Design the pin that fixes a hand-turned column in its working or its parked position on a pedestal.

- The pin drops by its own weight through three aligned 9 mm bores. Measured from the sliding face between column and pedestal, the column side is 33 mm thick and the pedestal's flange 13 mm.
- It must not stand out under the flange.
- An operator pulls it up by a split ring, 28 mm across, of 1.6 mm wire.
- Worst load: a 100 N push on the arm's end, 1.13 m from the swivel axis. The pin stands 64 mm from that axis, so it takes 1.8 kN across the sliding face.
- Oily hands, oil mist.
- 400 a year.

A round pin with a head is a plain turning job, in C45 for a hard-wearing shank.

The shank is 8.9 mm, 0.1 mm under the bores, so it drops freely. At the sliding face 1.8 kN on 62 mm² gives 29 MPa of shear.

It is 43 mm long under the head: 33 mm through the column side and 10 mm into the flange, which keeps the tip 3 mm inside the underside. Over that depth the pressure on the iron is about 20 MPa. A 1 mm chamfer on the tip finds the lower bore.

The head, 13 mm across and 8 mm high, rests on the column and sets the depth. A 4 mm cross hole halfway up it takes the ring's wire with room to swing.

The part in OpenSCAD (millimetres):

```openscad
// Locating pin, upright, with its tip at z = 0; once dropped in, the sliding face lies at z = 10.

$fn = 96;

LEAD = 1; // lead-in chamfers
PIN_D = 9;
PIN_EYE = 4;
PIN_STEPS = [[PIN_D - 0.1, 43], [13, 8]]; // [diameter, length]

module shaft() {
    r = PIN_STEPS[0][0] / 2;
    head_r = PIN_STEPS[1][0] / 2;
    shoulder = PIN_STEPS[0][1];
    top = shoulder + PIN_STEPS[1][1];

    rotate_extrude()
        polygon([
            [0, 0],
            [r - LEAD, 0],
            [r, LEAD],
            [r, shoulder],
            [head_r - LEAD, shoulder],
            [head_r, shoulder + LEAD],
            [head_r, top - LEAD],
            [head_r - LEAD, top],
            [0, top]
        ]);
}

difference() {
    shaft();
    translate([0, 0, PIN_STEPS[0][1] + PIN_EYE])
        rotate([0, 90, 0])
            cylinder(d = PIN_EYE, h = 2 * PIN_D, center = true);
}
```
